We need something to take the knocks at the front of a small quadcopter, so that the edge of its floor plate doesn't fray. It goes under the plate.

Take the datum midway between two M3 screws, 30 mm apart across the craft, on the plate's underside. These screws come up from below, pass through your part and the 3 mm plate, and enter the posts above. The plate's front edge is 12 mm ahead of the datum at the centre and 15 mm ahead at 9 mm to either side. Its flanks lie 19 mm out, 3 mm behind the datum.

The craft stands on screw heads 3 mm high under the same plate, so your part and its screws must stay within those 3 mm. Expect grass, grit and nose-first landings. We build 5,000 craft a year, one piece each.

To take a knock before the floor plate does, the piece has to stand outside the plate's edge. I make it a flat bow that follows the nose and overhangs it by about 2 mm in front and 1 mm at the sides.

It is routed from phenolic laminate, 2.5 mm thick, which leaves 0.5 mm to the ground under the 3 mm limit. A screw head below it would use up that space and more, so both 3.1 mm holes are countersunk to 6 mm from the underside. The sink is 1.45 mm deep and leaves about 1 mm of sheet under the head.

Only the rim does any work, so the middle is cut away behind a band that is 4.7 mm wide at the centre and 4.3 mm at its narrowest, 5 mm to either side. The screws that hold the posts hold the lip too, so it adds no fixings. A worn one is changed with two screws.

The model, in build123d:

```python
"""Nose lip. x points forward, and the datum between the screws is at x = 69, y = 0; z = 0 is the lip's underside, 2.5 below the plate's."""

import math
from build123d import *

SIDES = (1, -1)
LIP_T = 2.5
M3_HOLE = 3.1
SINK_D = 6
NOSE_POST = (69, 15)
LIP_EDGE = [(83.3, 0, 20), (82.6, 7), (86.3, 9.8, 1), (82.5, 15.5, 8), (75.3, 19.2, 10), (65.5, 20.3), (63, 17), (65.5, 9.5), (77, 8), (78.5, 5)]


def pair(point):
    return [(point[0], s * point[1]) for s in SIDES]


def both_halves(half):
    return [*half, *[(p[0], -p[1], *p[2:]) for p in reversed(half) if p[1]]]


def rounded(points, radius=1.5):
    """A polygon with round corners: straights and tangent arcs."""
    corners = []
    for before, p, after in zip([points[-1], *points], points, [*points[1:], points[0]]):
        corner, r = Vector(*p[:2]), p[2] if len(p) > 2 else radius
        a, b = ((Vector(*q[:2]) - corner).normalized() for q in (before, after))
        half = math.radians(a.get_angle(b)) / 2
        back = r / math.tan(half)
        corners.append([corner + a * back, corner + (a + b).normalized() * (r / math.sin(half) - r), corner + b * back] if back > 0.01 else [corner])
    edges = [Edge.make_three_point_arc(*c) for c in corners if len(c) == 3]
    edges += [Edge.make_line(c[-1], d[0]) for c, d in zip(corners, [*corners[1:], corners[0]])]
    with BuildSketch() as shape:
        make_face(edges)
    return shape.sketch


with BuildPart() as lip:
    extrude(rounded(both_halves(LIP_EDGE)), LIP_T)
    with Locations(*[Location((x, y, 0), (180, 0, 0)) for x, y in pair(NOSE_POST)]):
        CounterSinkHole(M3_HOLE / 2, SINK_D / 2, counter_sink_angle=90)

result = lip.part
```
